This cover closes the battery opening at the back of a vehicle and carries its charging block. All sizes are from the block's centre. The opening reaches 155 mm to each side, 69.5 mm up and 80.5 mm down, in a flat wall with M5 threads at 166 mm to each side and 60 mm up and down. A bumper juts out from 81 mm below; the wall ends 81 mm above. The insulating block, 190 x 80 mm, lies on the outside, with M4 threads at 85 mm sideways and 30 mm up and down. Live copper flanges, 16 mm across, stand behind it in the cover's own plane, at 50 mm sideways and 18 mm up and down. Fitters take it off for service; 200 a year.

A flat plate is enough: 2 mm DC01 sheet, laser cut and powder coated.

It measures 356 x 160 mm. That laps the wall by 23 mm at each side, where the M5 screws sit. In height it just fits between the bumper and the wall's upper edge, with 1 mm to each. The price is at the bottom, where it ends 0.5 mm above the opening's edge and leaves a narrow slit behind the bumper.

The live flanges stand in the plane of the sheet, so the middle is cut away, 140 x 64 mm. The flanges' edges reach 58 mm sideways and 26 mm up, which leaves 12 and 6 mm of air to the sheet. The block still covers the whole window from outside and rests on a frame of sheet, where four 4.5 mm holes take its screws from behind.

The part in CadQuery (millimetres):

```python
"""Battery hatch."""

import cadquery as cq

SKIN = 2
HATCH_W = 356
HATCH_H = 160
HATCH_SCREWS = [(y, z) for y in (-166, 166) for z in (-60, 60)]
CHARGE_H = 80
CHARGE_SCREWS = [(y, z) for y in (-85, 85) for z in (-30, 30)]
CONTACT_L = 140
CLEAR = {3: 3.4, 4: 4.5, 5: 5.5, 6: 6.6, 8: 9, 10: 11}  # ISO 273 medium

hatch = (
    cq.Workplane("XY")
    .rect(HATCH_W, HATCH_H)
    .extrude(SKIN)
    .edges("|Z")
    .fillet(8)
)
window = (
    cq.Workplane("XY")
    .rect(CONTACT_L, CHARGE_H - 16)  # clear of the live flanges
    .extrude(SKIN)
    .edges("|Z")
    .fillet(5)
)
hatch_holes = cq.Workplane("XY").pushPoints(HATCH_SCREWS).circle(CLEAR[5] / 2).extrude(SKIN)
charge_holes = cq.Workplane("XY").pushPoints(CHARGE_SCREWS).circle(CLEAR[4] / 2).extrude(SKIN)

result = hatch.cut(window).cut(hatch_holes).cut(charge_holes)
```
